A folded steel bracket on a diesel engine carries a 1.3 kg governor actuator by its front face only, so engine vibration tries to open the bend between the bracket's shelf and its down-turned nose; a tie across their open side has to stop that. Measured from the corner where their outer faces meet, the shelf runs back 56 mm and the nose runs down 65 mm, both 3 mm thick with their side edges flush in one plane. The actuator pulls with up to 60 N along an axis 35 mm below the shelf's top, its body comes within 3 mm of that plane, and 1,200 ties are needed a year.

A diagonal turns shelf and nose into a triangle, so the nose can't nod without stretching the tie. I use a flat strap of 3 mm S235, cut by laser and welded to the two edges. It lies on the outside of their plane, so the actuator keeps its 3 mm.

The strap is about 24 mm wide. It meets the shelf's edge from 28 to 54 mm behind the nose's face, and the nose's edge from 35 to 65 mm below the shelf's top. At both ends it stands 3 mm past the inner side of the sheet, which gives a fillet weld a corner to sit in.

Strength doesn't set the width. The pull makes 60 N × 33.5 mm about the bend, and the strap's middle lies 32 mm from it, so it carries some 63 N on 72 mm², or 0.9 MPa. Vibration asks for more: the actuator's 1.3 kg are centred some 55 mm behind the bend, and shaken at ten times gravity, which I assume, they add 128 N × 55 mm / 32 mm, or 220 N. Together that's about 4 MPa, still little for S235 and its welds. The size serves stiffness and weld length.

The model, in build123d:

```python
"""Bracket strap. Ties the bracket's nose back to its shelf.

The corner where the outer faces of shelf and nose meet is at x = 50, y = 35; x runs forward and y up,
and y = 0 is level with the actuator's axis. The side at z = -3 lies on the two edges.
"""

import math
from build123d import *

BRACKET_T = 3
BRACKET_NOSE = 50
BRACKET_SHELF = 35


def profile(corners):
    """A face from corners (x, y), or (x, y, radius) where one is rounded."""
    points, runs = [Vector(c[0], c[1]) for c in corners], []
    for k, (p, c) in enumerate(zip(points, corners)):
        if len(c) < 3:
            runs.append([p])
            continue
        a, b = (points[k - 1] - p).normalized(), (points[(k + 1) % len(points)] - p).normalized()
        half = math.radians(a.get_angle(b)) / 2
        runs.append([p + a * (c[2] / math.tan(half)), p + (a + b).normalized() * (c[2] / math.sin(half) - c[2]), p + b * (c[2] / math.tan(half))])
    edges = []
    for run, after in zip(runs, runs[1:] + runs[:1]):
        if len(run) > 1:
            edges.append(Edge.make_three_point_arc(*run))
        if (after[0] - run[-1]).length > 1e-6:
            edges.append(Edge.make_line(run[-1], after[0]))
    return Face(Wire(edges))


def pad(plane, corners, depth, mode=Mode.ADD):
    extrude(plane * profile(corners), depth, dir=plane.z_dir, mode=mode)


outline = [(-4, BRACKET_SHELF), (-4, BRACKET_SHELF - 6), (BRACKET_NOSE - 6, -30), (BRACKET_NOSE, -30), (BRACKET_NOSE, 0), (22, BRACKET_SHELF)]
t = BRACKET_T

with BuildPart() as part:
    pad(Plane.XY.offset(-t), outline, t)

result = part.part
```
